The forearm tube of a palletizing robot ends just before its first wrist housing. Design the piece that joins the two.

Datum is the wrist's rim. The rim is 110 mm outside and bored 90 mm, 16.5 mm deep. In a ring 8 mm inside it there are holes for eight M5 screws, 45° apart from 22.5°, and for four 6 mm dowels at 0, 90, 180 and 315°. The dowels' holes are 6.3 mm wide, and retaining compound fills the play.

The tube is 90 × 4 mm. Its end stands 6 mm outside the rim, is bored to 83.5 mm for 51 mm, and has four 6.6 mm holes 38 mm from the end, at 45, 135, 225 and 315°.

A cable plug of 22 × 14 mm has to pass through, so keep 45 mm clear. The rated load bends the joint with 155 N m and twists it with 105; allow double for a stop. The wrist must come off again, the tube need not. 300 a year.

Everything here is round and shares one axis, so I turn it from 6061-T6 bar and drill it crosswise in a jig.

On the wrist's side a 16 mm long plug enters the 90 mm bore. With a 50 mm way through, its wall is 20 mm, enough for 13 mm of M5 thread and 12 mm deep dowel holes. The dowels carry the twist: 210 N m over four pins at 45 mm is 1.2 kN each. Bending at 310 N m adds up to 4.6 kN to the worst one. The screws hold the joint together. The dowels sit in blind holes and lock the wrist on, so they must be pull dowels to ISO 8735, with an M4 thread in the outer end. To take the wrist off, warm the rim to soften the compound, draw the dowels, and then undo the screws.

A collar, 110 mm across and 6 thick, stops against the rim and sets the tube's end.

On the tube's side the spigot is 83.3 mm across and 50 long, which leaves 0.1 mm for adhesive. Under 210 N m of twist the bond sees 0.4 MPa, and bending at 310 N m adds up to 1.1. Together that is 1.2 MPa, still little for a structural adhesive. Four M6 threads in its 9.65 mm wall take the backup screws. The bore opens to 64 mm there to save weight.

CAD program (build123d, mm):

```python
"""Forearm fitting."""

from dataclasses import dataclass
from build123d import *

GAP = 3
RUNNING_LEDGE = 2
FORE_TUBE_D = 90
FORE_TUBE_WALL = 4
FORE_LAP = 50
FITTING_COLLAR = 6
WRIST_STUB_D = 110
LAP_SCREW = 12
FORE_BORE = 64
TUBE_SKIM = 0.75  # bored out of a tube's wall where it is bonded


@dataclass(frozen=True)
class Board:
    name: str
    d: float
    hole: float
    screw_r: float
    tracks: tuple  # radii at which the output and the motor encoder are read
    rings: tuple  # outer diameters of their magnetic rings
    lead_r: tuple  # radii of the motor and the brake socket
    mouths: tuple  # x of the sockets that face the wire tube, and of those that face outward
    sides: tuple  # y of the power and of the bus sockets
    power: tuple  # socket with its plug: length, width, height
    bus: tuple
    motor: tuple  # the motor's plug
    cables: tuple  # thickness of the minus lead, the bus cable, the wrists' plus lead and the main axes' plus lead
    lanes: tuple  # y at which they leave their plugs
    power_pins: tuple  # count, pitch, pad, hole
    bus_pitch: float
    motor_pins: tuple  # pitch, pad, hole
    plate: tuple  # the heat plate under the board: diameter, bore
    post: tuple  # its posts: radius, thickness, width, thread
    tie_w: float


WRIST_BOARD = Board("Wrist", 84, 22, 37, (16.5, 26), (40, 60), (34, 37), (-16, 35), (4.8, -6.4), (22, 14, 8), (12, 8, 8), (18, 6, 10),
                    (4.4, 5, 4.4), (0.5, -4.9, 5.2), (2, 7, 4.4, 2.8), 2, (5.5, 3.4, 1.8), (88, 29), (35, 7, 16, 4), 2.5)
HEAT_PLATE_T = 6
BOARD_WASHER = (3.2, 7, 0.5)
HEAD = (8, 6, 7)
HEAD_GAP = 0.5
BRAKE_HUB_L = 14
SET_SCREW = 3


@dataclass(frozen=True)
class Joint:
    name: str
    gear: int  # size of the strain-wave reducer
    ratio: int
    ring: tuple  # its fixed ring: diameter, width
    spline: tuple  # its output: diameter, length before the ring
    wave: tuple  # its wave generator: diameter, width
    pilot_d: float
    ring_screws: tuple  # circle, count, thread, length
    hub_screws: tuple
    port_screws: tuple  # radial, into the hub: distance from the rim, places round it, thread, tapped depth
    dowels: tuple  # radial too: diameter, length in the hub, angles; they are uneven, so that a link goes on one way only
    hub: tuple  # diameter, length inside the next link, diameter of its dish
    flange_t: float
    case_d: float
    motor: tuple  # stator diameter, stator bore, stack, end winding, lead
    bearing: tuple
    seals: tuple  # outer diameters, in the hub and in the motor case
    shaft_bore: float
    tube: tuple  # diameter, wall
    tube_bearing: tuple
    brake: tuple  # diameter, width, screw circle
    thread: float  # of the small screws
    dust_d: float  # that of the narrowest rim which carries the foam ring
    board: Board
    relief: float = 0  # the housing's mouth is so much wider than the ring, for the heads of the ring screws

    back = property(lambda s: s.spline[1] + s.ring[1])
    seat = property(lambda s: s.back + s.flange_t)
    seat_back = property(lambda s: s.seat + 2.5 * s.ring_screws[2] + 6)
    floor = property(lambda s: s.back + 4 + s.bearing[2])
    stack_z = property(lambda s: s.floor + 2 + s.motor[3])
    shield_z = property(lambda s: s.stack_z + s.motor[2] + s.motor[3] + 2)
    case_end = property(lambda s: s.shield_z + 4)
    brake_z = property(lambda s: s.case_end + s.bearing[2])
    shaft_end = property(lambda s: s.brake_z + s.brake[1] + 7)
    track_z = property(lambda s: s.shaft_end + 5)
    tube_end = property(lambda s: s.track_z + 2 * SET_SCREW)
    board_z = property(lambda s: s.track_z + HEAD_GAP + HEAD[2])
    plate_z = property(lambda s: s.board_z - BOARD_WASHER[2] - HEAT_PLATE_T)
    clip_z = property(lambda s: s.brake_z + BRAKE_HUB_L)
    hub_face = property(lambda s: -GAP - s.hub[1])
    nose_d = property(lambda s: s.bearing[0] - 5)
    land_d = property(lambda s: s.bearing[0] - 2)
    rotor_seat = property(lambda s: s.bearing[0] + 4)
    lead_way = property(lambda s: s.motor[4] + 1.5)
    dust_bore = property(lambda s: s.hub[0] + 6)
    running_d = property(lambda s: s.ring[0] + s.relief + 2 * RUNNING_LEDGE)


SMALL = Joint("Small", 25, 121, (110, 21), (85, 16), (62, 14), 68, (102, 12, 4, 35), (77, 16, 4, 20), (8, 8, 5, 13), (6, 10, (0, 90, 180, 315)), (90, 16, 50), 6, 90,
              (76, 48, 24, 6, 2.5), (35, 47, 7), (42, 45), 22, (21, 2.5), (20, 27, 4), (62, 24, 54), 3, WRIST_STUB_D, WRIST_BOARD)
BOND = 0.1
CAST_SLIP = 0.12
THREADS = {3: (0.5, 3.4, 5.5, 6, 2.5), 4: (0.7, 4.5, 7, 8, 3), 5: (0.8, 5.5, 8.5, 10, 4), 6: (1, 6.6, 10, 11, 5), 8: (1.25, 9, 13, 14, 6),
           10: (1.5, 11, 16, 17, 8), 12: (1.75, 13.5, 18, 20, 10), 16: (2, 17.5, 24, 26, 14), 20: (2.5, 22, 30, 33, 17)}
CUT = Mode.SUBTRACT


def section(points, plane=Plane.XZ):
    """A sketch of the closed outline through points: (u, v), or (u, v, radius) at a rounded corner."""
    with BuildSketch(plane) as sketch:
        Polygon(*[p[:2] for p in points], align=None)
        for u, v, radius in [p for p in points if len(p) == 3]:
            fillet(sketch.vertices().sort_by_distance((u, v, 0))[0], radius)
    return sketch.sketch


def spokes(d, angles, z):
    """Places round a cylinder; their z points outward."""
    return [Rot(0, 0, angle) * Pos(d / 2, 0, z) * Rot(0, 90, 0) for angle in angles]


def evenly(count):
    """Angles that start half a pitch from +x."""
    return [360 * (k + 0.5) / count for k in range(count)]


def radial(d, count, z):
    return spokes(d, evenly(count), z)


def on(place, others):
    """Places or (x, y) points, as they lie in the frame of place."""
    return [place * (p if isinstance(p, Location) else Pos(*p)) for p in others]


@dataclass
class Holes:
    """Like holes, each entering at a place whose z points out of the work."""
    places: list
    d: float
    depth: float
    tapped: bool = False
    blind: bool = False
    reamed: bool = False
    sink: float = 0  # countersink, across
    well: tuple = ()  # counterbore: diameter, depth
    fine: float = 0  # pitch of a fine thread

    pitch = property(lambda h: h.fine or THREADS[h.d][0])
    drill_d = property(lambda h: round(h.d - h.pitch + 0.01, 1) if h.tapped else h.d)
    drill_depth = property(lambda h: h.depth + 3 * h.pitch if h.tapped and h.blind else h.depth)
    seats = property(lambda h: [p * Pos(0, 0, -h.well[1] if h.well else (2.24 * h.screw - h.sink) / 2 if h.sink else 0) for p in h.places])
    screw = property(lambda h: max(d for d in THREADS if d < h.d))  # the thread that passes a clearance hole

    def outline(self):
        r, core = self.d / 2, self.drill_d / 2
        mouth = [(self.well[0] / 2, 0.3), (self.well[0] / 2, -self.well[1]), (r, -self.well[1])] if self.well else [(self.sink / 2 + 0.3, 0.3), (r, r - self.sink / 2)] if self.sink else [(r, 0.3)]
        pilot = [(core, -self.depth), (core, -self.drill_depth)] if self.tapped and self.blind else []
        return [(0, 0.3), *mouth, (r, -self.depth), *pilot, (0, -self.drill_depth - 0.6 * core * self.blind)]


def tapped(places, thread, depth, blind=True):
    return Holes(places, thread, depth, tapped=True, blind=blind)


def drill(*patterns):
    """Cuts the holes into the piece that is being built."""
    for holes in patterns:
        with BuildPart(mode=Mode.PRIVATE) as tool:
            revolve(section(holes.outline()), Axis.Z)
        with Locations(*holes.places):
            add(tool.part, mode=CUT)


def turned(outline, *patterns):
    """A round piece from its half section and its holes."""
    with BuildPart() as piece:
        revolve(section(outline), Axis.Z)
        drill(*patterns)
    return piece.part


def port_places(s, rim, d):
    """Of the radial screws and of the radial dowels, on a diameter below the frame rim."""
    back, count, _, _ = s.port_screws
    screws = [angle for angle in evenly(count) if angle not in s.dowels[2]]
    return [on(rim, spokes(d, angles, -back)) for angles in (screws, s.dowels[2])]


def port_seats(s, rim):
    """Threads and reamed holes in a hub or spigot that enters a link's rim. The dowels are pressed in here; they carry the torque and the tilting moment."""
    (screws, dowels), (d, length, _) = port_places(s, rim, s.hub[0]), s.dowels
    return [tapped(screws, *s.port_screws[2:]), Holes(dowels, d, length + 2, blind=True, reamed=True, sink=d + 1)]


def lap_bore(tube_d, wall):
    return tube_d - 2 * (wall - TUBE_SKIM)


def spigot(tube_d, wall, lap):
    """The spigot on which a tube is bonded, from z = 0."""
    r = lap_bore(tube_d, wall) / 2 - BOND
    return [(r, 0), (r, lap - 1), (r - 1, lap)]


FORE_SPIGOT = spigot(FORE_TUBE_D, FORE_TUBE_WALL, FORE_LAP)


def spigot_threads(place, tube_d, wall, lap):
    return tapped(on(place, radial(lap_bore(tube_d, wall), 4, lap - LAP_SCREW)), 6, 12, blind=False)


def fitting_outline():
    """It enters the first wrist's rim like a hub, below z = 0, and carries the forearm tube above its collar."""
    r, face, way = (SMALL.hub[0] - CAST_SLIP) / 2, -SMALL.hub[1], SMALL.hub[2] / 2
    tube = [(r, z + FITTING_COLLAR) for r, z in FORE_SPIGOT]
    return [(way, face), (r - 1, face), (r, face + 1), (r, 0), (WRIST_STUB_D / 2, 0), (WRIST_STUB_D / 2, FITTING_COLLAR, 3), *tube, (FORE_BORE / 2, tube[-1][1]), (FORE_BORE / 2, FITTING_COLLAR), (way, 0)]


def fitting_holes():
    return [*port_seats(SMALL, Location()), spigot_threads(Pos(0, 0, FITTING_COLLAR), FORE_TUBE_D, FORE_TUBE_WALL, FORE_LAP)]


result = turned(fitting_outline(), *fitting_holes())
```
